On each side of a robot's elbow, a nut, the end of a tie rod and four screw heads lie open to weld spatter, and this part covers them. All heights count from the fork's machined outer face, 85 mm across. A round steel flange, 59.85 mm in diameter and 5 mm thick, stands on the face. The screw heads on it reach 7.8 mm, and the rod's end reaches 4 mm. The cover carries no load beyond a knock from a passing part, but it must come off for service without disturbing the pivot, and must not shake loose. It is in plain view. With two on each arm, 1,600 are made a year.

Since the flange is already round and accurate, the cap can slip over it and needs no holes in the fork. It is bored 60 mm, which leaves 0.15 mm of play on the flange.

The bore is 8.5 mm deep, 0.7 mm above the screw heads. A 2.5 mm roof brings the height to 11 mm. The outside is 76 mm, inside the fork's 85 mm face, with a 5 mm radius on the outer edge so that a passing part or sleeve slides off.

The rim is 8 mm thick, which gives length for an M3 thread right through it, 3 mm above the fork's face. A set screw there presses on the edge of the flange. Low-strength thread locker keeps it from shaking loose, and still lets a small key turn it. Loosening that one screw frees the cap, and the pivot's nut and screws stay as they are.

It is turned from 6061-T6 bar and painted: at 1,600 a year, a simple round shape doesn't justify a mould. The bore and the thread are masked: 0.08 mm of paint on the bore's wall would take up all the play on the flange.

The part in build123d (millimetres):

```python
"""Elbow cap. Z runs outward along the elbow's axis from the arm's middle, so the fork's outer face lies at z = 71."""

import math
from build123d import *

PITCH = {3: 0.5, 4: 0.7, 5: 0.8, 6: 1, 8: 1.25, 10: 1.5}
HEAD_ROOM = {3: 6.5, 4: 8, 5: 10, 6: 11, 8: 14, 10: 18}
X, Y, Z = Vector(1, 0, 0), Vector(0, 1, 0), Vector(0, 0, 1)
FORK_FACE = 71
JOURNAL_FLANGE = (60, 5)
ELBOW_CAP_D, ELBOW_CAP_HIGH = 76, 11


def frame(at, z=Z, x=None, spin=0):
    """A place with its z along a direction."""
    z = Vector(z).normalized()
    return Plane(at, x_dir=x or (Y if abs(z.X) > 0.9 else X), z_dir=z).location * Rot(0, 0, spin)


def section(points, edge=0.5):
    """Half section through (diameter, z) points, counter-clockwise. Outside corners are broken by edge, or by a third number."""
    flat, out = [Vector(p[0] / 2, 0, p[1]) for p in points], []
    for k, here in enumerate(flat):
        back, on = flat[k - 1] - here, flat[(k + 1) % len(flat)] - here
        outside = here.X > 0 and back.cross(on).Y > 0 and abs(back.dot(on)) < 1e-6
        size = points[k][2] if len(points[k]) > 2 else min(edge, math.floor(min(back.length, on.length) / 0.3) / 10) * outside
        out += [here + back.normalized() * size, here + on.normalized() * size] if size else [here]
    return Face(Wire.make_polygon(out))


def outline(points, plane=Plane.XY):
    """A polygon through (u, v, corner radius) points."""
    flat, arcs = [Vector(p[0], p[1]) for p in points], []
    for k, here in enumerate(flat):
        back, on = (flat[k - 1] - here).normalized(), (flat[(k + 1) % len(flat)] - here).normalized()
        r, half = points[k][2] if len(points[k]) > 2 else 0, math.radians(back.get_angle(on)) / 2
        arcs.append((here + back * (r / math.tan(half)), here + (back + on).normalized() * (r / math.sin(half) - r), here + on * (r / math.tan(half))) if r else (here,) * 3)
    return joined(arcs, plane)


def joined(arcs, plane):
    edges = []
    for (a, b, c), following in zip(arcs, arcs[1:] + arcs[:1]):
        edges += [Edge.make_three_point_arc(a, b, c)] if (a - c).length > 1e-6 else []
        edges += [Edge.make_line(c, following[0])] if (c - following[0]).length > 1e-6 else []
    return Face(Wire(edges)).transform_shape(plane.reverse_transform)


def oblong(u0, u1, v0, v1, r=0, plane=Plane.XY):
    return outline([(u0, v0, r), (u1, v0, r), (u1, v1, r), (u0, v1, r)], plane)


def tapped(points, along, m, depth, through=False, spot=0, fine=0):
    """Tapped holes; spot is a spot face that deep, from which the depth counts; fine is a pitch other than the coarse one."""
    pitch = fine or PITCH[m]
    drilled = depth if through else depth + math.ceil(4 * pitch) / 2
    return [dict(kind="hole", at=Vector(p) - along * spot, along=along, d=round(m - pitch, 1), depth=drilled + spot, tap=m, pitch=pitch, tap_depth=depth + spot, blind=not through, head=HEAD_ROOM[m] if spot else 0, sunk=spot) for p in points]


def cutter(cut):
    """What one feature takes away."""
    if cut["kind"] in ("pocket", "flat"):
        sketch = oblong(-cut["long"] / 2, cut["long"] / 2, -cut["wide"] / 2, cut["wide"] / 2, cut["r"])
        return Solid.extrude(sketch, Z * cut["depth"]).moved(frame(cut["at"], cut["along"], cut["across"]))
    d, depth = cut["d"], cut["depth"]
    if cut["kind"] == "seat":
        lead, inner = 0.5 * cut["fit"], cut["spigot"]
        wall = [(d + 2 * lead, 0), (d, lead), (d, depth)] if lead and not inner else [(d, 0), (d, depth)]
        points = [(inner, 0), *wall, (inner, depth)]
    else:
        wide, deep = (cut["tap"], cut["tap_depth"]) if "tap" in cut else (cut["ream"], cut["ream_depth"]) if "ream" in cut else (d, depth)
        mouth = [(cut["head"], 0), (cut["head"], cut["sunk"]), (wide, cut["sunk"])] if cut["head"] else [(wide, 0)]
        end = [(d, deep), (d, depth), (0, depth + 0.3 * d)] if cut.get("blind") else [(0, depth)]
        points = [(0, 0), *mouth, (wide, deep), *end]
    return Solid.revolve(section(points, 0), 360, Axis.Z).moved(frame(cut["at"], cut["along"]))


def machine(cuts):
    """Faces and seats one after the other, then all holes."""
    for cut in cuts:
        if cut["kind"] != "hole":
            add(cutter(cut), mode=Mode.SUBTRACT)
    for way in dict.fromkeys(tuple(cut["along"]) for cut in cuts if cut["kind"] == "hole"):
        add([cutter(cut) for cut in cuts if cut["kind"] == "hole" and tuple(cut["along"]) == way], mode=Mode.SUBTRACT)


CAP_ROOF, CAP_SET_SCREW = FORK_FACE + ELBOW_CAP_HIGH - 2.5, Vector(JOURNAL_FLANGE[0] / 2, 0, FORK_FACE + 3)
ELBOW_CAP_CUTS = tapped([(ELBOW_CAP_D / 2, 0, CAP_SET_SCREW.Z)], -X, 3, (ELBOW_CAP_D - JOURNAL_FLANGE[0]) / 2 + 0.5, through=True)  # on the +X side, which faces the robot's rear
ELBOW_CAP_SECTION = outline([(JOURNAL_FLANGE[0] / 2, FORK_FACE, 0.5), (ELBOW_CAP_D / 2, FORK_FACE, 0.5), (ELBOW_CAP_D / 2, FORK_FACE + ELBOW_CAP_HIGH, 5), (0, FORK_FACE + ELBOW_CAP_HIGH), (0, CAP_ROOF), (JOURNAL_FLANGE[0] / 2, CAP_ROOF)], Plane.XZ)

with BuildPart() as piece:
    revolve(ELBOW_CAP_SECTION, Axis.Z)
    machine(ELBOW_CAP_CUTS)

result = piece.part
```
